Cover for the back of a black prosthetic hand. Datum: centre of the wrist face; x to the fingers, y out of the palm, z to the thumb; mm.

- Meets the palm-side covers flush on a plane at y 11.5 at the wrist, falling 7.7° toward the fingers. Width 53 at the wrist, 83 at x 56.
- Hub Ø46.6, flats 45 apart, x 0 to 7.5; radial M2 threads at x 3.8 on the back and both sides.
- Frame face y -4, M2 thread at x 55.8, z -0.5.
- Push button Ø13, flange Ø15.6, at x 31, z 0; its board lies at y -17, with M2 holes at z ±11. Lamp Ø3 near (17, 2, 32).
- Clear four turning knuckles at (73.5, -7, 28), (77, -12, 8), (75, -12, -12), (74, -9, -32): radius 14.5 over 5.6 width, 12.4 over 15. Their stems and leads pass the front.
- Knocks only. Lifts off toward the back.
- 120 a year.

This shell carries no grip load, but it has a rolled rim, posts and a lip that no simple mould would release. At 120 a year I sinter it in PA12 and paint it, with a 2 mm wall.

Along the seam the inner half of the wall runs on 1.5 mm as a lip, which lines the covers up and closes the gap to view. At the wrist a collar fits the hub with 0.2 mm of play and is cut straight beside the flats, so that the shell lifts off backward. Three countersunk screws hold it there, and a pan-head screw sits on a 6.6 mm post that reaches the frame.

The button lies in a shallow dish, with its flange trapped behind the wall. Two bosses take heat-set M2 inserts for its board. Under the rim I cut away each knuckle's swept circle plus 0.5 mm, so the rim can reach over the knuckles without being touched.

The model, in FreeCAD:

```python
"""Back shell."""

import math

import FreeCAD as App
import Part
from FreeCAD import Vector

KNUCKLES = ((73.5, -7, 28), (77, -12, 8), (75, -12, -12), (74, -9, -32))
HOUSING_W = 15
BAND_W = 5.6
KNOB_R = 2.1
KNOB_AT = 12.4
LUG_AT = (-0.5, 10)
LUG_R = 2.4
POCKET_W = 11.4
PRINT_PLAY = 0.2
WRIST_R, SEAM_GAP = 27, 0.2
PALM_ROWS = ((0, -26.5, 26.5, -26.5, 26.5, 2, 2, 0), (6, -25.7, 26.5, -27, 28.5, 2.05, 2.1, 0), (13, -23.8, 26.5, -29.5, 33.5, 2.35, 2.6, 1), (21, -22.8, 26.5, -33, 38, 2.65, 2.9, 2),
             (30, -22.8, 24, -36, 40.5, 2.95, 3.2, 2), (41, -23.4, 17.5, -39, 41, 3.3, 3.6, 0), (50, -24.2, 16.5, -41, 41, 3.8, 3.8, -2), (56, -24.8, 16, -42.2, 41, 4.1, 4, -3))
BROW = ((-43, 62), (-24, 62.5), (-11, 61), (-2, 66), (8, 66), (17, 66), (29, 61), (35, 61.5), (39, 64), (41, 68))
BROW_W, PALM_FRONT, PALM_WALL = (5, 3.2), 59.8, 2
KNUCKLE_PLAY = 0.5  # under the rim, round the path of each knuckle's knob and lugs
SEAM_Y = 11.5
SEAM_SLOPE = 7.7
LIP_H = 1.5
PRY_AT, PRY_D = (65, 39.8), 2.4  # x and floor of the notch where the seam meets the rim
DISH_AT, DISH_L, DISH_W, DISH_Y = 27, 28, 21, -21.9
BUTTON_X = 31
BUTTON_D = 13
BUTTON_SEAT = -20.2
BUTTON_BOARD_Y = -17
BUTTON_SCREWS = (-11, 11)
BACK_SCREW, BACK_SCREW_SEAT = (55.8, -0.5), -22.9
POST_D = 6.6
LAMP_AT, LAMP_LEAN = (17.2, 2, 32.4), 35
WRIST_SCREW_X, WRIST_SCREW_R = 3.8, (26.6, 27.4, 26.2, 26.8)
QUARTERS = (0, 90, 180, 270)
FRAME_BACK = -4
FRAME_FRONT = 6
FRAME_END = 57.8
PLATE_D = 46.6
PLATE_FLATS = 45
PLATE_FRONT = 7.5
TO_BACK = Vector(0, -1, 0)


def polar(r, angle):
    return r * math.cos(math.radians(angle)), r * math.sin(math.radians(angle))


def radial(x, r, angle):
    """A seat round the wrist that faces outward; angle 0 is the palm side, 90 the thumb side."""
    return App.Placement(Vector(x, *polar(r, angle)), App.Rotation(Vector(1, 0, 0), angle - 90))


def blend(rows, x):
    """The row at x, on curves that pass through the given rows and never overshoot them."""
    x = min(max(x, rows[0][0]), rows[-1][0])
    rates = [[(v - u) / (b[0] - a[0]) for u, v in zip(a, b)] for a, b in zip(rows, rows[1:])]
    slopes = [rates[0], *([2 * p * q / (p + q) if p * q > 0 else 0 for p, q in zip(a, b)] for a, b in zip(rates, rates[1:])), rates[-1]]
    k = max(i for i in range(len(rates)) if rows[i][0] <= x)
    h = rows[k + 1][0] - rows[k][0]
    t = (x - rows[k][0]) / h
    return [(1 + 2 * t) * (1 - t) ** 2 * a + t * (1 - t) ** 2 * h * p + t * t * (3 - 2 * t) * b + t * t * (t - 1) * h * q
            for a, b, p, q in zip(rows[k], rows[k + 1], slopes[k], slopes[k + 1])]


def girth(x, y0, y1, z0, z1, back, pad, mid, count):
    """Points round a section at x; a fullness of 2 is an ellipse, 4 nearly a rounded box."""
    points = []
    for k in range(count):
        c, s = polar(1, 360 * k / count - 45)
        n = pad if c > 0 else back
        r = (abs(c) ** n + abs(s) ** n) ** (-1 / n)
        points.append(Vector(x, mid + r * c * (y1 - mid if c > 0 else mid - y0), (z0 + z1) / 2 + r * s * (z1 - z0) / 2))
    return points


def lofted(girths):
    """A smooth solid through the girths, whose first and last lie flat across X."""
    surface = Part.BSplineSurface()
    surface.approximate(Points=[[*g, g[0]] for g in girths], DegMin=3, DegMax=3, Continuity=2, Tolerance=0.04, ParamType="ChordLength")
    skin = surface.toShape()
    ends = [Part.Face(Part.Wire([e])) for e in skin.Edges if (e.Vertexes[0].Point - e.Vertexes[-1].Point).Length < 0.001]
    shell = Part.makeCompound([skin, *ends])
    shell.sewShape()
    solid = Part.Solid(shell)
    if not solid.isValid():
        solid.fix(1e-6, 1e-6, 1e-3)
    return solid


def palm_body(wall=0):
    """The palm's skin with the rolled rim over the knuckles, or with wall the room under it."""
    def row(x):
        r, a, b = blend(PALM_ROWS, x), blend(PALM_ROWS, x - 1), blend(PALM_ROWS, x + 1)
        return [x, *(r[i] + wall * math.hypot(1, (b[i] - a[i]) / 2) * (1 if i % 2 else -1) for i in range(1, 5)), *r[5:]]

    first, last = (-1, PALM_FRONT - 0.8 * wall) if wall else (0, PALM_ROWS[-1][0])
    girths = [girth(*row(first + (last - first) * k / 45), 128) for k in range(46)]
    if not wall:
        x, y0, y1, z0, z1, *shape = row(last)
        least = min(b[1] for b in BROW)
        reach = [least + (blend(BROW, p.z)[1] - least) * blend(((0, 1), (4, 1), (y1 - 2, 0), (y1, 0)), p.y)[1] for p in girths[-1]]
        for t in (k / 24 for k in range(1, 25)):  # the rim rolls forward, inward and back to the front wall
            dy, dz = (t * t * (2.4 - 1.4 * t) * w for w in BROW_W)
            points = girth(x, y0 + dy, y1 - dy, z0 + dz, z1 - dz, *shape, 128)
            girths.append([Vector(x + (PALM_FRONT - x) * t + 4 * t * (1 - t) * (r - (x + PALM_FRONT) / 2), p.y, p.z) for p, r in zip(points, reach)])
    return lofted(girths)


def slot(x, y, length, width):
    """A slot's outline along X, at that y."""
    r, h = width / 2, (length - width) / 2
    a, b, c, d = Vector(x - h, y, -r), Vector(x + h, y, -r), Vector(x + h, y, r), Vector(x - h, y, r)
    return Part.Wire([
        Part.LineSegment(a, b).toShape(),
        Part.Arc(b, Vector(x + h + r, y, 0), c).toShape(),
        Part.LineSegment(c, d).toShape(),
        Part.Arc(d, Vector(x - h - r, y, 0), a).toShape(),
    ])


def countersunk(d, depth):
    """The seat of an ISO 10642 screw whose head's top lies at the origin."""
    head, hole = 2.24 * d + 0.04, 1.12 * d
    corners = ((0, 4), (head, 4), (head, 0.02), (hole, 0.02 - (head - hole) / 2), (hole, -depth), (0, -depth), (0, 4))
    profile = Part.Face(Part.makePolygon([Vector(w / 2, 0, z) for w, z in corners]))
    return profile.revolve(Vector(0, 0, 0), Vector(0, 0, 1), 360)


LAMP = Vector(*LAMP_AT)
LAMP_DIR = Vector(-math.sin(math.radians(LAMP_LEAN)), 0, math.cos(math.radians(LAMP_LEAN)))
WRIST_SCREWS = [radial(WRIST_SCREW_X, r, angle) for r, angle in zip(WRIST_SCREW_R, QUARTERS)]


def past_seam(lift=0):
    """All that lies on the palm's side of the parting of back and palm."""
    block = Part.makeBox(200, 50, 200, Vector(-100, lift, -100))
    block.Placement = App.Placement(Vector(0, SEAM_Y, 0), App.Rotation(Vector(0, 0, 1), -SEAM_SLOPE))
    return block


def hub(x, length, play=0):
    """The wrist plate's hub; the back shell slides off along its two flats."""
    flats = PLATE_FLATS + 2 * play
    return Part.makeCylinder(PLATE_D / 2 + play, length, Vector(x, 0, 0), Vector(1, 0, 0)).common(
        Part.makeBox(length, 2 * PLATE_D, flats, Vector(x, -PLATE_D, -flats / 2)))


def palm_wall():
    """The closed skin from which the back shell is cut."""
    room = palm_body(PALM_WALL)
    # collar that bears on the wrist plate
    x = PLATE_FRONT - 11
    collar = Part.makeCylinder(2 * WRIST_R, 10, Vector(x, 0, 0), Vector(1, 0, 0))
    room = room.cut(collar.cut(hub(x, 10, PRINT_PLAY)))
    room = room.cut(Part.Face(slot(DISH_AT, BUTTON_SEAT, DISH_L + 3.6, DISH_W + 3.6)).extrude(TO_BACK * 30))
    for z in BUTTON_SCREWS:
        room = room.cut(Part.makeCylinder(2.9, 30, Vector(BUTTON_X, BUTTON_BOARD_Y, z), TO_BACK))
    room = room.cut(Part.makeCylinder(POST_D / 2, 30, Vector(BACK_SCREW[0], FRAME_BACK, BACK_SCREW[1]), TO_BACK))
    room = room.cut(Part.makeCylinder(3.2, 6, LAMP + LAMP_DIR, LAMP_DIR))

    wall = palm_body().cut(room)
    for x, y, z in KNUCKLES:  # stems, knobs and leads
        height = FRAME_FRONT + 4.2 - y
        pocket = Part.makeBox(PALM_FRONT - FRAME_END + 1.2, height, POCKET_W,
                              Vector(FRAME_END - 1, FRAME_FRONT - 1 - height, z - POCKET_W / 2))
        pocket = pocket.makeFillet(1, [e for e in pocket.Edges if e.BoundBox.XLength > 1])
        wall = wall.cut(pocket)
    for seat in WRIST_SCREWS:
        wall = wall.cut(countersunk(2, 6).transformed(seat.toMatrix()))
    notch = Vector(PRY_AT[0], SEAM_Y - PRY_AT[0] * math.tan(math.radians(SEAM_SLOPE)), PRY_AT[1])
    return wall.cut(Part.makeCylinder(PRY_D / 2, PALM_WALL, notch))


def lip_room(wall, lift):
    """What lies within the outer half of the wall, from the back up to lift beyond the seam: there the back shell's lip stands."""
    span = Part.makeBox(FRAME_END - PLATE_FRONT - 3 - 2.2 * wall, 100, 100, Vector(PLATE_FRONT + 1.1 * wall, -50, -50))
    return palm_body(wall).cut(past_seam(lift)).common(span)


def largest(part):
    return max(part.Solids, key=lambda s: s.Volume)


beyond = past_seam(-SEAM_GAP / 2).cut(lip_room(PALM_WALL / 2 + 0.1, LIP_H))
shell = largest(palm_wall().cut(beyond))

flats = PLATE_FLATS + 2 * PRINT_PLAY
shell = shell.cut(Part.makeBox(20, 20, flats, Vector(PLATE_FRONT + PRINT_PLAY - 20, 0, -flats / 2)))

flare = 2 * 4 * math.tan(math.radians(35))
shell = shell.cut(Part.makeLoft([
    slot(DISH_AT, DISH_Y, DISH_L, DISH_W),
    slot(DISH_AT, DISH_Y - 4, DISH_L + flare, DISH_W + flare),
], True, True))

shell = shell.cut(Part.makeCylinder(BUTTON_D / 2 + 0.2, 10, Vector(BUTTON_X, BUTTON_BOARD_Y, 0), TO_BACK))
for z in BUTTON_SCREWS:
    shell = shell.cut(Part.makeCylinder(3 / 2, 3.9, Vector(BUTTON_X, BUTTON_BOARD_Y, z), TO_BACK))  # inserts M2

screw = Vector(BACK_SCREW[0], BACK_SCREW_SEAT - 4, BACK_SCREW[1])
shell = shell.cut(Part.makeCylinder(2.4 / 2, 25, screw, Vector(0, 1, 0)))
shell = shell.cut(Part.makeCylinder(5 / 2, 4, screw, Vector(0, 1, 0)))

shell = shell.cut(Part.makeCylinder(3.1 / 2, 8, LAMP, LAMP_DIR))
shell = shell.cut(Part.makeCylinder(4.2 / 2, 4, LAMP - LAMP_DIR * 3, LAMP_DIR))

for x, y, z in KNUCKLES:
    for reach, width in ((KNOB_AT + KNOB_R, BAND_W), (math.hypot(*LUG_AT) + LUG_R, HOUSING_W)):
        width += 2 * KNUCKLE_PLAY
        shell = shell.cut(Part.makeCylinder(reach + KNUCKLE_PLAY, width, Vector(x, y, z - width / 2)))

result = shell.removeSplitter()
Part.show(result)
```
